We need the lower half of the housing for a toy drone's small camera. Datum: the joint with the upper half (z = 0) and the lens drum's tilt axis, which lies in that joint (y = 0, rearward positive).

- The upper half's outline is 21 mm wide in the middle and 17.3 mm at the front cheeks, from y = -4.3 to 26.6, with a 1.1 mm wall, 1.2 mm at the flanks, its inner half rebated for alignment, 0.54 mm deep.
- Ground is at z = -9.4; keep at least 4 mm clear.
- The video board, 17.6 x 19 x 0.8 mm, lies with its underside at z = -1.1. It has 1.3 mm holes at (-7.3, 14.6) and (5.4, 21.4) for locating, and 1.6 mm ones for the screws. Its radio chip, near y = 15 to 20, helps give off 0.8 W. Its lead plugs in through the left flank (+x): the socket is 5.5 mm long, centred at y = 15.6, and reaches from z = -0.3 to 2.9 and out to x = 9.6.
- Three 1.4 x 5 mm screws, heads 2.7 mm, go up at (±5.7, 8.4) and (0, 22.6) and need 3 mm of thread in the upper half, which starts at z = -0.3.
- The drum is 8.8 mm in diameter and 11.6 mm wide. Its trunnions are 2.0 mm thick and 1.7 mm long; rubber rings round them rub on cheeks 13.2 mm apart. A lug on the drum's back, reaching 5.5 mm from the axis, must stop on this half's floor when the lens looks level.

The board, the drum and the screws all come in from above or below, so this half is an open ABS tray parted at the joint. Its floor is 4.3 mm below the joint, leaving 5.1 mm to the ground. A rib on each flank stands 0.3 mm proud and starts 1 mm below the joint, so the mould's parting line must step down to it there; run straight along the joint, it would leave an undercut above the rib.

Three screw wells rise to the board's underside and carry it. Their heads seat at z = -2.2, which puts 3.1 mm of each 5 mm screw into the upper half. The board is clamped by the same screws that close the housing. Two 1.2 mm pins with tapered tips locate it first, so its holes line up without fiddling.

A lip 0.5 mm high, set 0.04 mm inside the upper half's rebate, aligns the two outlines. At the lead's socket the lip is cut away and the flank notched, 6 mm long and 0.5 mm deep.

Three slots, 11 x 1.3 mm, open the floor under and beside the radio chip to let its heat out.

Half-round eyes of 2.24 mm take the trunnions. The cheeks are bevelled at the joint, so the rubber rings are squeezed gradually as the drum is pressed in. The floor's inner face, 3.2 mm below the joint, meets the drum's lug and stops the lens at the horizon.

CAD program (build123d, mm):

```python
"""Camera bottom, in the drone's coordinates: the joint lies at z = 9.4 and the drum's tilt axis at y = -29.6."""

import math
from build123d import *

WALL = 1.0
DRAFT = 0.7
VENT_W = 1.3
CLEAR = 1.6
WELL = 3
CAMERA = [(-35, 17.3, 1.7), (-27.5, 17.3, 1.7), (-22.5, 21, 3), (-7, 21, 3), (-2, 18, 3)]
CAMERA_Z, CAMERA_H, CAMERA_WALL = 9.4, 8.6, 1.1
CAMERA_TOP = CAMERA_Z + CAMERA_H / 2
CAMERA_RIBS = (-21.5, -8, 1.5, 0.3)  # from y, to y, off the seam, proud
CAMERA_SCREWS, CAMERA_SCREW_Z = [(-5.7, -21.2), (5.7, -21.2), (0, -7)], 7.2
MODULE_SOCKET = (5.4, -14)
CAMERA_VENTS, CAMERA_VENT_L = (-16.8, -14.2, -11.6), 11
DRUM_Y = -29.6
DRUM_R = 4.4
DRUM_W = 11.6
DRUM_GAP = 0.8
TRUNNION, TRUNNION_L, RING = 2, 1.7, (2, 1)
LAP_H, LAP_FRONT, LAP_PLAY = 0.5, -25.5, 0.04
WIFI = (17.6, 19, 0.8)
WIFI_Z = CAMERA_SCREW_Z + CAMERA_WALL
WIFI_PINS, WIFI_PIN = [(-7.3, -15), (5.4, -8.2)], 1.2
WIFI_TOP = WIFI_Z + WIFI[2]
PICO_3 = (3, 1.25, 5.5, 3.2, 4.2, 5.7)


def block(xs, ys, zs):
    """A box between two x, two y and two z."""
    return Solid.make_box(*(abs(b - a) for a, b in (xs, ys, zs)), Plane((min(xs), min(ys), min(zs))))


def about(middle, size):
    return middle - size / 2, middle + size / 2


def peg(x, y, d, tip, root, draft=DRAFT):
    """A round boss or core pin along z, d across at its tip and drafted toward its root."""
    plane, length = Plane((x, y, tip), z_dir=(0, 0, root - tip)), abs(root - tip)
    return Solid.make_cone(d / 2, d / 2 + length * math.tan(math.radians(draft)), length, plane) if draft else Solid.make_cylinder(d / 2, length, plane)


def rib(xs, ys, tip, root):
    """A square rib along z, drafted from its tip toward its root."""
    more = 2 * abs(root - tip) * math.tan(math.radians(DRAFT))
    length, width, up = abs(xs[1] - xs[0]), abs(ys[1] - ys[0]), tip > root
    corner = Plane((min(xs) - more / 2, max(ys) + more / 2 if up else min(ys) - more / 2, root), x_dir=(1, 0, 0), z_dir=(0, -1 if up else 1, 0))
    return Solid.make_wedge(length + more, abs(root - tip), width + more, more / 2, more / 2, length + more / 2, width + more / 2, corner)


def camera_body(wall=0):
    """The housing: full in the middle, narrowed to two round cheeks at the front."""
    rear = CAMERA[-1][0] - 1 - wall
    with BuildPart() as body:
        for y, width, corner in CAMERA:
            with BuildSketch(Plane.XZ.offset(-y)):
                with Locations((0, CAMERA_Z)):
                    RectangleRounded(width - 2.2 * wall, CAMERA_H - 2 * wall, corner - wall)
        loft(ruled=True)
        with BuildSketch(Plane.YZ) as ends:
            front = DRUM_Y - CAMERA_H / 2 + wall
            with Locations(((front + rear) / 2, CAMERA_Z)):
                RectangleRounded(rear - front, CAMERA_H - 2 * wall + 0.4, CAMERA_H / 2 - wall)
        extrude(amount=15, both=True, mode=Mode.INTERSECT)
    return body.part


def seam_lap(wall, height):
    """The housing's outline at the seam, that far inside, as a prism above the seam."""
    plan = camera_body(wall).split(Plane.XY.offset(CAMERA_Z), Keep.BOTTOM).faces().sort_by(Axis.Z)[-1]
    return Solid.extrude(plan, (0, 0, height)) & block((-15, 15), (LAP_FRONT - height, 0), (0, CAMERA_TOP))


def along_drum(radius, width):
    return Solid.make_cylinder(radius, width, Plane.YZ.shift_origin((0, DRUM_Y, CAMERA_Z)).offset(-width / 2))


def camera_room(side, wall):
    """The hollow of one half, and the gap between the cheeks in which the drum turns."""
    far, gap = CAMERA_Z + side * CAMERA_H, about(0, DRUM_W + 2 * DRUM_GAP - 0.2)
    hollow = camera_body(wall) & (rib((-15, 15), (DRUM_Y + DRUM_R - CAMERA_WALL + wall, 0), far, CAMERA_Z) + rib(gap, (DRUM_Y, 0), far, CAMERA_Z))
    return hollow + rib(gap, (DRUM_Y - 6, DRUM_Y + 3.2), far, CAMERA_Z)


def socket_window():
    """The opening in the left flank at which the lead plugs into the camera."""
    return block((7.5, 13), about(MODULE_SOCKET[1], PICO_3[2] + 0.5), about(WIFI_TOP + PICO_3[3] / 2, PICO_3[3] + 0.4))


def rings_way(side):
    half, along = DRUM_W / 2 + DRUM_GAP, about(DRUM_Y, RING[0] + 2 * RING[1] + 0.4)
    outline = [(x, along[0], CAMERA_Z + side * z) for x, z in ((-half - 0.3, 0), (half + 0.3, 0), (half - 0.3, 1.2), (0.3 - half, 1.2))]
    return Solid.extrude(Face(Wire.make_polygon(outline)), (0, along[1] - along[0], 0))


def camera_half(side):
    outside, room = camera_body(), camera_room(side, CAMERA_WALL)
    with BuildPart() as half:
        add(outside)
        add([block((way * (CAMERA[2][1] / 2 - 0.6), way * (CAMERA[2][1] / 2 + CAMERA_RIBS[3])), CAMERA_RIBS[:2], about(CAMERA_Z + side * CAMERA_RIBS[2], 1)) for way in (-1, 1)])
        split(bisect_by=Plane.XY.offset(CAMERA_Z), keep=Keep.TOP if side > 0 else Keep.BOTTOM)
        add(room, mode=Mode.SUBTRACT)
        # a lip on the lower half locates the upper one
        if side > 0:
            add(seam_lap(CAMERA_WALL / 2, LAP_H + LAP_PLAY), mode=Mode.SUBTRACT)
        else:
            add(seam_lap(CAMERA_WALL / 2 + LAP_PLAY, LAP_H) - seam_lap(CAMERA_WALL, LAP_H + 0.1))
        # the trunnions' eyes, a lead-in for the friction rings, and the socket's window
        add(rings_way(side), mode=Mode.SUBTRACT)
        add([along_drum(TRUNNION / 2 + 0.12, DRUM_W + 2 * TRUNNION_L + 0.3), socket_window()], mode=Mode.SUBTRACT)
    return half.part


half, floor = camera_half(-1), CAMERA_Z - CAMERA_H / 2
with BuildPart() as bottom:
    add(half)
    # screw wells, which carry the WiFi board, and two pins that locate it
    add([pin for p in WIFI_PINS for pin in (peg(*p, WIFI_PIN, WIFI_TOP, floor + 0.9), peg(*p, WIFI_PIN / 2, WIFI_TOP + 0.6, WIFI_TOP, 26))])
    add([peg(*p, WELL + 2 * WALL, WIFI_Z, floor + 1) for p in CAMERA_SCREWS])
    add([peg(*p, d, z, floor - 1, 0) for p in CAMERA_SCREWS for d, z in ((WELL, CAMERA_SCREW_Z), (CLEAR, CAMERA_Z))], mode=Mode.SUBTRACT)
    with BuildSketch(Plane.XY.offset(floor)):  # vents under the radio chip
        with Locations(*[(0, y) for y in CAMERA_VENTS]):
            SlotOverall(CAMERA_VENT_L, VENT_W)
    extrude(amount=CAMERA_WALL + 0.2, mode=Mode.SUBTRACT)

result = bottom.part
```
